- Closes the back of a vacuum oven's door, a sheet pan 420 x 426 mm inside. The cabinet stands only 5 mm behind the pan's rear edge.
- Datum: the pan's centre, x to the right seen from the front, z up.
- Two cross bars just inside the rear edge have M4 threads at (±192, ±139) for this panel. They also have M5 threads at (±154, ±139) for rods, whose 13 mm collars seat on the panel.
- Four sheet angles are fixed to its front and line a window tunnel 198 mm square.
- The latch spindle's rear bearing, a clip bush for thin sheet with a 13.6 mm body, sits at (-188.5, 5). The latch loads it sideways with about 40 N x 30 mm / 51 mm = 24 N.
- Hinge reinforcements on a side wall end 7 mm in front of the pan's rear edge.
- An open door tips the oven, so weight counts.
- 400 a year.

The bars and the pan carry the door's loads; this sheet covers, locates and steadies. So 0.6 mm DC01 is enough: (419 x 444 - 198²) mm² x 0.6 mm is 0.69 kg, and 1 mm would add 0.46 kg to a door that should be light. Laser cutting makes all the openings in one setting.

The panel is 419.2 x 425.2 mm, which leaves 0.4 mm all round in the pan. Top and bottom edges are folded 10 mm forward, so that the long thin edges stay straight. The sides are plain, because flanges of that depth would strike the hinge reinforcements.

Four 4.5 mm holes take the panel's own screws and four of 5.5 mm the rods. The rods' collars clamp the sheet too, so it is held at eight points. The window opening matches the tunnel, and the bush snaps into its 13.6 mm hole. The panel is powder coated black after the angles are spot welded on. The bush's hole is plugged meanwhile: 0.07 mm of powder on its wall would narrow it to about 13.46 mm, and the 13.6 mm bush would pinch the spindle.

CAD program (OpenSCAD, mm):

```openscad
// Inner panel.

$fn = 96;

SIDES = [-1, 1];
CLEAR_M4 = 4.5;
CLEAR_M5 = 5.5;
WIDTH = 422;
HEIGHT = 587;
SKIN_T = 1;
HALF = WIDTH / 2;
DECK_Z = 159;
AXIS_Z = 373;
DOOR_H = HEIGHT - DECK_Z;
DOOR_INNER = HALF - SKIN_T;
INNER_PANEL_T = 0.6;
REVEAL = 198;
DOOR_SCREW_XS = [-192, 192];
ROD_X = 154;
ROD_Z = 139;
ROD_XZ = [for (b = [1, -1], a = SIDES) [a * ROD_X, b * ROD_Z]];
LATCH_X = -188.5;
LATCH_Z = 378;
BUSH_D = 13.6;  // the spindle's rear bearing, in the inner panel
DOOR_SCREW_XZ = [for (s = [1, -1], x = DOOR_SCREW_XS) [x, s * ROD_Z]];

t = INNER_PANEL_T;
top = DOOR_H / 2 - SKIN_T - 0.4;
flange = 10;
eps = 0.01;

module rounded(size, r) {
    offset(r) offset(delta = -r) square(size, center = true);
}

// Section of the folded sheet, with inside radius t
module bent() {
    intersection() {
        translate([-flange, -top]) square([flange, 2 * top]);
        translate([-flange, 0]) difference() {
            rounded([2 * flange, 2 * top], 2 * t);
            rounded([2 * (flange - t), 2 * (top - t)], t);
        }
    }
}

module holes(points, d) {
    for (p = points) translate(p) circle(d = d);
}

difference() {
    rotate([90, 0, 90])
        linear_extrude(2 * (DOOR_INNER - 0.4), center = true) bent();

    rotate([90, 0, 0]) translate([0, 0, -eps])
        linear_extrude(t + 2 * eps) {
            rounded([REVEAL, REVEAL], 1);
            holes(ROD_XZ, CLEAR_M5);
            holes(DOOR_SCREW_XZ, CLEAR_M4);
            holes([[LATCH_X, LATCH_Z - AXIS_Z]], BUSH_D);
        }
}
```
